A pair of sealed angular-contact bearings sits in an aluminium block and needs clamping from behind. Your part does that, and it carries the screw's push of 1,360 N into the block.

Depths count inwards from the block's back face. The outer rings, 22 mm in diameter, begin at 10 mm. Press them only outside 18.5 mm, because the seals and the turning inner rings lie within. The block has an M24 x 1 thread to 8.5 mm and a plain 23 mm bore from there to 10 mm. A 12 mm spacer turns at up to 3,000 rpm through the middle. A flat plate later covers the back face, so nothing may stand proud of it, and the part must be tightened from that side before the plate goes on. We build 800 cylinders a year with one each.

Steel suits a thin threaded ring that must press squarely. I turn it from 11SMnPb30, with nose and thread in one chucking, and blacken it.

The ring is 9.5 mm long, so it sits 0.5 mm below the back face once it touches the bearings. The M24 x 1 part is 5 mm long, 4 mm of it between the chamfers. Counting half of that cylinder as metal in shear, π x 23.35 x 4 / 2 = 147 mm², the push gives 9 MPa in the aluminium thread.

Ahead of it a 21.5 mm nose, 4.5 mm long, passes through the plain bore. Its rim, 18.5 to 21.5 mm, presses the outer ring at 14 MPa. Inside the rim the face is cut back 0.5 mm to clear seal and inner ring. The 13 mm bore clears the spacer by 0.5 mm all round.

Two 2.5 mm holes on an 18 mm circle take a pin spanner, since a sunk ring offers no flats.

CAD program (CadQuery, mm):

```python
"""Bearing retainer. The spanner face is at z = 0; the nose presses the outer rings."""

import cadquery as cq

EDGE = 0.5
RING_RELIEF_D = 18.5
COLLAR_HOLE = 13
RETAINER_THREAD, RETAINER_LENGTH, RETAINER_NOSE_D, RETAINER_NOSE = 24, 9.5, 21.5, 4.5
SPANNER_CIRCLE, SPANNER_HOLE, SPANNER_DEPTH = 18, 2.5, 3


def half_section(*corners):
    """The face to revolve about z, from (diameter, z) corners."""
    return cq.Workplane("XZ").polyline([(d / 2, z) for d, z in corners]).close()


nose = RETAINER_LENGTH - RETAINER_NOSE
retainer = half_section(
    (COLLAR_HOLE, 0),
    (RETAINER_THREAD - 2 * EDGE, 0),
    (RETAINER_THREAD, EDGE),
    (RETAINER_THREAD, nose - EDGE),
    (RETAINER_THREAD - 2 * EDGE, nose),
    (RETAINER_NOSE_D, nose),
    (RETAINER_NOSE_D, RETAINER_LENGTH),
    (RING_RELIEF_D, RETAINER_LENGTH),
    (RING_RELIEF_D, RETAINER_LENGTH - EDGE),
    (COLLAR_HOLE, RETAINER_LENGTH - EDGE),
).revolve(360, (0, 0, 0), (0, 1, 0))

spanner_holes = (
    cq.Workplane("XY")
    .polarArray(SPANNER_CIRCLE / 2, 0, 360, 2)
    .circle(SPANNER_HOLE / 2)
    .extrude(SPANNER_DEPTH)
)

result = retainer.cut(spanner_holes)
```
